Six posts join the lower and middle decks of a walking robot and keep them in line; we need 30 a year. Take z = 0 at the top of the lower deck. The middle deck's underside is at z = 38. Both decks are 2 mm thick, with a reamed 8.0 mm hole on the post's axis.

Above the middle deck stands a tube, 12 mm outside and 8 mm in the bore, which your post should centre. An M4 screw comes down through the tube to z = 30. An M4 stud comes up from below to z = 10. Both clamp the decks, and someone has to hold the post while they are tightened.

Next to each post a leg pushes the two decks in opposite directions with up to 150 N. The leg's servo swings past with its flank 7.0 mm from the post's axis. The air is damp and gritty.

The passing servo settles the diameter: 12 mm leaves 1.0 mm. Taking all of the 150 N on one post, the bending moment is 150 x 38 / 2 = 2.9 N m, about 17 MPa in a 12 mm section, so 6061-T6 is ample. Rod of the finished diameter needs turning only at its ends.

The shoulders are 38 mm apart and set the gap between the decks. Each end has a 7.95 mm spigot, 1.8 mm long. That is shorter than the deck is thick, so the deck is clamped and not the spigot. The upper spigot runs on as a 7.6 mm nose to z = 43. It leads the deck on and stands 3 mm into the tube's bore.

M4 threads run 14.5 mm deep from both ends, with solid metal left between the two drillings. Two flats, 10 mm apart and 8 mm long, take a spanner just below the upper shoulder.

The model, in build123d:

```python
"""Hip post. A spigot in each of the two decks; the upper one runs on as a nose, which leads the deck on and centres the tube above."""

from build123d import *

SHEET = 2              # thickness of each deck
SPAN = 38              # between the decks
POST_D = 12
POST_L = SPAN
POST_EDGE = 0.3
POST_BORE, POST_THREAD, POST_DRILL = 8, 14.5, 18  # the bore of the tube above and of the decks' holes
POST_SPIGOT, POST_NOSE, POST_LEAD = (POST_BORE - 0.05, SHEET - 0.2), (POST_BORE - 0.4, 5), 0.4  # diameter and length from the shoulder
POST_FLATS, POST_FLATS_L = 10, 8
HANGING = (Align.CENTER, Align.CENTER, Align.MAX)
FLIP = Rot(180, 0, 0)


def turned(profile):
    """A solid of revolution about Z from its (radius, z) corners."""
    with BuildPart() as part:
        with BuildSketch(Plane.XZ):
            Polygon(*profile, align=None)
        revolve(axis=Axis.Z)
    return part.part


r, (spigot, low), (nose, high) = POST_D / 2, (POST_SPIGOT[0] / 2, -POST_SPIGOT[1]), (POST_NOSE[0] / 2, POST_L + POST_NOSE[1])
hole = turned([(0, 0), (2.2, 0), (2, 0.2), (2, POST_THREAD), (1.65, POST_THREAD), (1.65, POST_DRILL), (0, POST_DRILL + 1)])
with BuildPart() as post:
    with BuildSketch(Plane.XZ):
        Polygon((0, low), (spigot - POST_LEAD, low), (spigot, low + POST_LEAD), (spigot, 0), (r - POST_EDGE, 0), (r, POST_EDGE),
                (r, POST_L - POST_EDGE), (r - POST_EDGE, POST_L), (spigot, POST_L), (spigot, POST_L - low), (nose, POST_L - low + POST_LEAD),
                (nose, high - POST_LEAD), (nose - POST_LEAD, high), (0, high), align=None)
    revolve(axis=Axis.Z)
    with Locations(Pos(0, 0, low), Pos(0, 0, high) * FLIP):  # M4 at both ends
        add(hole, mode=Mode.SUBTRACT)
    with Locations(*[(side * (POST_FLATS + POST_D) / 2, 0, POST_L) for side in (-1, 1)]):  # for a spanner
        Box(POST_D, POST_D, POST_FLATS_L, align=HANGING, mode=Mode.SUBTRACT)

result = post.part
```
